A 4 mm h6 tool shank must be gripped on the axis of a small spindle, against 0.36 N m and 150 N of thrust. From the spindle's front face inwards, its bore tapers at 8 degrees a side from 7 mm to 5.4 mm over 5.7 mm, then stays 5.4 mm wide to a depth of 11 mm. A nut pushes from the front with a cone of 30 degrees a side, 5.8 mm across at 4.4 mm ahead of that face and opening to an 8 mm recess. From 1.8 to 1.1 mm ahead, the nut has a lip with a 7.55 mm hole, 0.3 mm off centre, which should draw the gripping piece out when the nut is loosened. With the nut off the spindle, fingers must be able to fit and remove the piece; the nut's rear end lies 6.5 mm behind the face. Annual need is 1,500.

The piece has to spring and to run true, so it is turned from 42CrMo4, slit, hardened and ground on both cones and in the bore.

Eight slits, 0.5 mm wide, start from the front and the rear in turn. Slits from one end only would close that end first; these let the bore close along its length. The bore is 3.98 mm, so it springs onto a 4 mm shank.

The outer taper matches the spindle's 8 degrees and runs past both ends of its seat. The head has the nut's 30 degree cone and is 7.6 mm across. The off-centre lip reaches about 0.3 mm behind it on one side, enough to pull. A 6.4 mm neck gives the lip room.

At 14 mm long, the collet stands 3.1 mm out of the nut's rear end. Fingers hold this 5.2 mm tail to tilt the head into or out of the lip.

The model, in build123d:

```python
"""Collet. Its tail stands out of the nut, so that fingers can tilt it into and out of the nut's lip.

z runs from the collet's front face to the rear; that face lies 4.4 mm ahead of the spindle's front face.
"""

from math import radians, tan
from build123d import *

PROJECTION = 14.7
EDGE = 0.3
SPINDLE_OUT = 10
TAPER_D = 7
TAPER_ANGLE = 8
COLLET_L, COLLET_SINK, COLLET_FACE_D, COLLET_HEAD_D, COLLET_HEAD_L, HEAD_ANGLE = 14, 0.3, 5.8, 7.6, 2.3, 30
COLLET_NECK_D, COLLET_NECK_L, COLLET_TAIL_D, COLLET_MOUTH_L = 6.4, 1.4, 5.2, 0.5
SLITS, SLIT_W, SLIT_SAW_D, SLIT_SAW_R, SLIT_RUN = 8, 0.5, 10, 5.5, 8.6  # the saw's centre ends so far from the axis and from the open end
SHANK_D = 4
COLLET_BORE = SHANK_D - 0.02  # it springs onto a 4 h6 shank


def steps(z, *lands):
    """A stepped profile that starts at z; each land is (diameter, z of its end)."""
    points = []
    for d, end in lands:
        points += [(d, z), (d, end)]
        z = end
    return points


def half_section(outside, inside=None):
    inside = inside or [(0, outside[0][1]), (0, outside[-1][1])]
    with BuildSketch(Plane.XZ) as section:
        Polygon(*dict.fromkeys((d / 2, z) for d, z in inside + outside[::-1]), align=None)
    return section.sketch


def head_cone(d):
    """How far behind the collet's face its head cone is d across."""
    return (d - COLLET_FACE_D) / 2 / tan(radians(HEAD_ANGLE))


def taper(z):
    """The diameter of the collet's taper, z behind its face."""
    return TAPER_D - 2 * (z + COLLET_SINK - PROJECTION + SPINDLE_OUT) * tan(radians(TAPER_ANGLE))


COLLET_TAPER_Z = COLLET_HEAD_L + COLLET_NECK_L
COLLET_TAIL_Z = COLLET_TAPER_Z + (taper(COLLET_TAPER_Z) - COLLET_TAIL_D) / 2 / tan(radians(TAPER_ANGLE))
COLLET_OUT = [(COLLET_FACE_D, 0), *steps(head_cone(COLLET_HEAD_D), (COLLET_HEAD_D, COLLET_HEAD_L), (COLLET_NECK_D, COLLET_TAPER_Z)),
              (taper(COLLET_TAPER_Z), COLLET_TAPER_Z), *steps(COLLET_TAIL_Z, (COLLET_TAIL_D, COLLET_L))]
COLLET_IN = [(COLLET_BORE + 2 * EDGE, 0), *steps(COLLET_MOUTH_L, (COLLET_BORE, COLLET_L))]

with BuildPart() as collet:
    revolve(half_section(COLLET_OUT, COLLET_IN), Axis.Z)
    for k in range(SLITS):  # slits from the front and the rear in turn
        with BuildSketch(Plane.XZ.rotated((0, 0, k * 360 / SLITS))):
            with Locations((SLIT_SAW_R, k % 2 * COLLET_L)):
                SlotCenterToCenter(2 * SLIT_RUN, SLIT_SAW_D, rotation=90)
        extrude(amount=SLIT_W / 2, both=True, mode=Mode.SUBTRACT)

result = collet.part
```
